- Sets the distance between a servo motor and the wave generator on its shaft, in a robot's shoulder.
- Shaft: 14 mm, with a shoulder of 17 mm. The shoulder turns in a 17.06 mm hole of the fixed motor case and ends flush with the case.
- Wave generator: its hub, 26 mm outside, faces the shoulder at 12.4 mm. Its 14 mm bore has a 0.3 mm chamfer at that face, and a 5 mm wide keyway that runs out through it, to 9.5 mm from the axis.
- An M5 screw in the shaft's end clamps the whole stack with about 6.4 kN. A key carries the torque.
- Turns at up to 3,750 rpm in grease.
- 400 a year.

The part is a plain sleeve in pure compression. Its length is the given 12.4 mm, and its bore is 14.1 mm so that it slides onto the shaft.

The outside is the real decision. At 17 mm or more the turning sleeve could rub on the motor's fixed case, which lies flush with the shoulder. I make it 16.5 mm, so it stays inside the shoulder's edge all round.

That leaves a wall of 1.2 mm. After 0.2 mm chamfers, each end face lies between 14.5 and 16.1 mm, an area of 38 mm². At the wave generator, the hub's chamfer and keyway leave 32 mm² of it in contact. The stress there is 6,400 / 32 = 200 MPa, about two thirds of the yield of C45 (305 MPa for normalised bar over 16 mm). A usual 0.4 mm chamfer would leave only 0.4 mm of face, hence the smaller one. The sleeve is parted from bar and blackened.

The part in FreeCAD (millimetres):

```python
"""J1 spacer."""

import FreeCAD as App
import Part
from FreeCAD import Vector

# SERVO_400
PILOT_HEIGHT = 3
SHAFT = 14

# J1, size 25
DEPTH = 21.8  # from the circular spline to the flexspline's output face
GENERATOR = 15.2  # length of the wave generator's hub

MOTOR_Z = 89.5
SPACER = 16.5  # narrower than the shaft's shoulder, so that it can't touch the motor's case
BOSS_Z = 37
SHIM = 0.1
SPACER_EDGE = 0.2
FLEXSPLINE_Z = BOSS_Z + SHIM
SPLINE_Z = FLEXSPLINE_Z + DEPTH


def tube(bore, outside, start, end):
    base = Vector(0, 0, start)
    body = Part.makeCylinder(outside / 2, end - start, base)
    return body.cut(Part.makeCylinder(bore / 2, end - start, base))


spacer = tube(SHAFT + 0.1, SPACER, 0, MOTOR_Z - PILOT_HEIGHT - SPLINE_Z - GENERATOR)
rims = [e for e in spacer.Edges if isinstance(e.Curve, Part.Circle)]
spacer = spacer.makeChamfer(SPACER_EDGE, rims)

result = spacer
Part.show(result)
```
